- Close the outer end of a motor pod on a drone's arm, against dust and a hose's jet.
- Datum: the arm tube's axis at the pod's end face; x outward, z up.
- The end face is 60 mm wide from z = 16 to 44. Below, after a 1 mm gap, comes the tube's clamp: 45.6 mm wide from z = 15 to 0, its ears cut away here to reach the motor's screws, then round with 22.8 mm radius, with a 12 mm wide keel down to z = −25.
- M3 threads, 7.5 mm deep, lie in the face at y = ±16.5, z = 18.
- Three leads leave the tube, turn back and enter a controller above it. Their loop stands about 12 mm out from the face, within 8 mm of the middle plane, between z = 0 and 34.
- A rotor 102 mm across turns above z = 51. Its axis is 33 mm behind the face.
- No load but handling and water.
- It comes off for work on the leads, with the motor in place.
- Strong sun, pesticides. Quantity: 1,800 yearly.

A thin, closed shape at 1,800 a year pays for a small injection mould. ASA keeps its strength and colour in the sun.

The cap is 17 mm deep with a 2 mm end wall. That leaves 15 mm inside, so the leads' 12 mm loop is not pressed. Its rim is wide above and narrow round the clamp, as the pod is, with the step between the two at z = 18. From there every side closes in toward the tip, so the mould opens straight along the arm, with its parting at the rim. The top starts at z = 44 and stays under the rotor.

Two M3 cap screws hold it, driven from the front, where the motor is not in the way. Their heads lie in pockets 6.4 mm wide at the floor, formed by the cavity. Each floor is 2.5 mm thick, so an 8 mm screw has 5.5 mm of thread. The pockets have thin walls of their own, which keep water that enters them out of the lead space.

The step's height decides whether dust and a jet get past the rim. The pod's wide face ends at z = 16, so if the cap's wide part reached down to z = 11, an opening about 5 mm wide and 3 to 6 mm high on each side of the clamp would lead into the lead space. With the step at z = 18, the room inside the cap is 22 mm to each side where the pod's face ends, and the clamp 22.8 mm, so the rim closes both openings. At the tip the step is at z = 17, which leaves the pockets 1.2 mm of wall at their mouths; at 18 they would keep 0.4 mm, and at 19.5 they would cut 0.8 mm through the slope beneath them. The step falls slowly at first, because the sides close in slowly there too, and the slope must still draw from the mould. Silicone must close what the cap cannot cover. The tube ends 11 mm behind the face: from there outward a bead fills the 1 mm gap above the clamp, and at the tube's end a plug fills the hollow on each side between tube and clamp, up to 3 mm wide, which slots in the clamp's sides open to the jet. The 4 mm screw hole in the keel, 10 mm behind the face, is filled too on arms where it holds no screw.

The part in CadQuery (millimetres):

```python
"""Nose cap. Its open end is x = 0."""

import cadquery as cq

POD_BOTTOM = 16
POD_TOP = 44
CAP_SCREW = (16.5, 18)
NOSE_WALL, NOSE_SECTIONS = 2, [(0, 30, 22.5, -23, POD_TOP), (6, 29, 21.5, -19, 43.8), (12, 26.5, 19.5, -11, 43.3), (17, 23, 16.5, 0, 42.5)]  # x, top and lower half widths, bottom, top
CLEAR = {3: 3.4, 4: 4.5, 5: 5.5, 6: 6.2, 8: 8.2}


def outline(points, x):
    """A closed wire across the x axis through (y, z, corner radius)."""
    corners = [cq.Vector(x, y, z) for y, z, _ in points]
    face = cq.Face.makeFromWires(cq.Wire.makePolygon(corners, close=True))
    for corner, (_, _, radius) in zip(corners, points):
        vertex = min(face.Vertices(), key=lambda v: (v.Center() - corner).Length)
        face = face.fillet2D(radius, [vertex])
    return face.outerWire()


def both_sides(points):
    """The points of the right half, then their mirror images."""
    return [*points, *[(-p[0], *p[1:]) for p in reversed(points) if p[0]]]


CAP_SCREWS = [(s * CAP_SCREW[0], CAP_SCREW[1]) for s in (-1, 1)]


def nose_section(row, wall):
    x, top_half, low_half, bottom, top = row
    w, v, step = top_half - wall, low_half - wall, POD_BOTTOM + 2 - (x / 17) ** 2  # the rim lands on the pod's face; the fall leaves the screws' pockets a wall
    return outline(both_sides([(w, top - wall, 4 - wall), (w, step + wall, 3 - wall / 2), (v, step - 5 + wall, 3 + wall / 2), (v, bottom + wall * (1 + x / 14), (v - 1) * (1 - x / 34))]), x)


def nose_loft(wall):
    return cq.Workplane(obj=cq.Solid.makeLoft([nose_section(row, wall) for row in NOSE_SECTIONS]))


NOSE_SEAT, NOSE_POCKET = 2.5, 6.4

tip = NOSE_SECTIONS[-1][0]

# the hollow stops a wall short of the tip and leaves a boss round each screw
hollow = nose_loft(NOSE_WALL).cut(
    cq.Workplane("YZ", origin=(tip - NOSE_WALL, 0, 0)).rect(100, 100).extrude(tip)
)
for y, z in CAP_SCREWS:
    hollow = hollow.cut(
        cq.Workplane(obj=cq.Solid.makeCone(NOSE_POCKET / 2 + 1.3, NOSE_POCKET / 2 + 1.8, tip, cq.Vector(0, y, z), cq.Vector(1, 0, 0)))
    )

cap = nose_loft(0).cut(hollow)

# the screws' pockets and clearance holes
for y, z in CAP_SCREWS:
    cap = cap.cut(
        cq.Workplane(obj=cq.Solid.makeCone(NOSE_POCKET / 2, NOSE_POCKET / 2 + 0.4, tip, cq.Vector(NOSE_SEAT, y, z), cq.Vector(1, 0, 0)))
    )
cap = cap.cut(cq.Workplane("YZ").pushPoints(CAP_SCREWS).circle(CLEAR[3] / 2).extrude(NOSE_SEAT))

result = cap
```
